This piece swings 32.5 degrees either way over a sextant's frame, carrying the index mirror at the pivot and the reading gear at the limb. Coordinates are from the pivot, with the limb toward -y. It takes a 10.05 mm journal at the origin, M3 screws for the mirror's bracket at (-15.9, 1.7) and (17.9, -11.9), and an M3 screw from below at (14.5, 18.1). Two M4 screws at (-16.5, -171.5) and (12.5, -171.5) hold a keeper beneath; M1.6 screws at (±3.3, -169.3) hold a pointer that reaches in to radius 160. Two 4 mm sliding pads, 1.6 mm deep, sit below at (±18.4, -161.5). At least 15 degree marks, 1.4 mm apart inside radius 160, must stay visible. The underside runs 1.4 mm above the frame; a 50 N knock may land midway. Salt spray; 300 a year.

Everything mounts on two parallel faces, so the arm is cut from 4 mm brass plate, then drilled, tapped and reamed, and painted except at its fits.

The knock sets the thickness. Taken as a beam between pivot and pads, the neck is 21 x 4 mm at mid-span: 50 N gives 36 MPa and bends it 0.37 mm, well inside the 1.4 mm gap.

The head has a 28 mm radius, enough for the outermost screw and its countersink. The neck narrows from 26 to 18 mm, then widens to a foot 44 to 50 mm across, which leaves about 3 mm of metal on each side of the pad seats.

A 27 x 16 mm window shows about nineteen degree marks. The journal's hole is reamed to 10 mm for a press fit, with a small countersink on top. The pad seats are sunk from below and leave 2.4 mm above them.

The model, in OpenSCAD:

```openscad
// Index arm.

$fn = 96;
eps = 0.01;

// clearance holes
CLEAR_3 = 3.4;
CLEAR_4 = 4.5;
SINK = 6.8;  // countersink for ISO 10642 M3
REST_D = 4;
REST_SEAT = 1.6;
BREAK = 0.3;  // broken edges

// A place by its radius from the pivot and its angle from the middle of the limb.
function polar(r, angle) = r * [sin(angle), -cos(angle)];

LIMB_R = 165;
ZERO = 30;
TICK_R = 160;
JOURNAL_D = 10;
ARM_T = 4;
FOOT_RESTS = [for (side = [-1, 1]) polar((TICK_R + LIMB_R) / 2, side * 6.5)];  // the foot slides on the scale's plain margin
ARM_HEAD_R = 28;
ARM_BLEND = 12;
NECK = [[13, 0], [9, -127]];
SHOULDER = [19.5, -139.5];
FOOT_TOP = [22, -140.5];
FOOT_CORNER = [25, -182.5];
FOOT_WAIST = [11.5, -192.5];
FOOT_TIP = [0, -199];
SHOULDER_R = 14;
OGEE_R = 34;
FOOT_ROUND = 1.5;
WINDOW = [27, 16];
WINDOW_Y = -157.5;
WINDOW_ROUND = 0.5;
FOOT_SCREWS = [[-16.5, -171.5], [12.5, -171.5]];
INDEX_AT = [0, WINDOW_Y - WINDOW.y / 2];
INDEX_SCREWS = [[-3.3, -3.8], [3.3, -3.8]];
GLASS_ANGLE = 24;
MIRROR_ANGLE = GLASS_ANGLE - ZERO;  // on the arm; the mirrors are parallel at zero
SWIVEL = [-16, 0];
CLAMP = [19, -10];
TRIM_X = 12.5;
POST_Y = 19.5;

// The same point on the other side of the arm's middle line.
function opposite(point) = [-point.x, point.y];

// Points of the short arc from a to b; it bulges to the left of the way for r > 0, to the right for r < 0.
function radius_arc(a, b, r, steps = 24) =
    let (
        d = (b - a) / 2,
        h = norm(d),
        c = (a + b) / 2 - sign(r) * sqrt(r * r - h * h) * [-d.y, d.x] / h,
        start = atan2(a.y - c.y, a.x - c.x),
        sweep = -2 * asin(h / r)
    )
    [for (i = [0 : steps])
        let (t = start + sweep * i / steps)
        c + abs(r) * [cos(t), sin(t)]];

// The blend touches the head and the side of the neck.
neck_slope = atan((NECK[0].x - NECK[1].x) / (NECK[0].y - NECK[1].y));
neck_normal = [cos(neck_slope), -sin(neck_slope)];
blend_reach = ARM_HEAD_R + ARM_BLEND;
blend_angle = -neck_slope - acos((NECK[0] * neck_normal + ARM_BLEND) / blend_reach);
blend_dir = [cos(blend_angle), sin(blend_angle)];
blend_centre = blend_reach * blend_dir;

tip_sag = FOOT_WAIST.y - FOOT_TIP.y;
tip_r = (pow(FOOT_WAIST.x, 2) + pow(tip_sag, 2)) / (2 * tip_sag);

// One side of the arm, from the top of the head down to the tip.
flank = concat(
    [for (t = [90 : -1.5 : blend_angle]) ARM_HEAD_R * [cos(t), sin(t)]],
    radius_arc(ARM_HEAD_R * blend_dir, blend_centre - ARM_BLEND * neck_normal, -ARM_BLEND),
    radius_arc(NECK[1], SHOULDER, -SHOULDER_R),
    [FOOT_TOP],
    radius_arc(FOOT_CORNER, FOOT_WAIST, -OGEE_R),
    [for (i = [1 : 24]) radius_arc(FOOT_WAIST, FOOT_TIP, tip_r)[i]]
);

module arm_outline() {
    offset(r = FOOT_ROUND) offset(delta = -FOOT_ROUND)
        polygon(concat(
            flank,
            [for (i = [len(flank) - 2 : -1 : 1]) opposite(flank[i])]
        ));
}

module window() {
    translate([0, WINDOW_Y])
        offset(r = WINDOW_ROUND)
            square(WINDOW - 2 * WINDOW_ROUND * [1, 1], center = true);
}

module arm_plate() {
    linear_extrude(ARM_T)
        difference() {
            arm_outline();
            window();
        }
}

module holes(places, d) {
    for (p = places)
        translate([p.x, p.y, -eps])
            cylinder(d = d, h = ARM_T + 2 * eps);
}

// A through hole with a 90 degree countersink in the face at z = 0.
module csk_hole(d, sink) {
    holes([[0, 0]], d);
    translate([0, 0, -eps])
        cylinder(r1 = sink / 2 + eps, r2 = 0, h = sink / 2 + eps);
}

module arm() {
    difference() {
        arm_plate();

        translate([0, 0, ARM_T])
            mirror([0, 0, 1])
                csk_hole(JOURNAL_D, JOURNAL_D + 2 * BREAK);

        rotate(MIRROR_ANGLE) {
            translate([TRIM_X, POST_Y])
                csk_hole(CLEAR_3, SINK);
            holes([SWIVEL, CLAMP], 3);
        }

        holes(FOOT_SCREWS, CLEAR_4);
        translate(INDEX_AT)
            holes(INDEX_SCREWS, 1.6);

        for (p = FOOT_RESTS)
            translate([p.x, p.y, -eps])
                cylinder(d = REST_D, h = REST_SEAT + eps);
    }
}

arm();
```
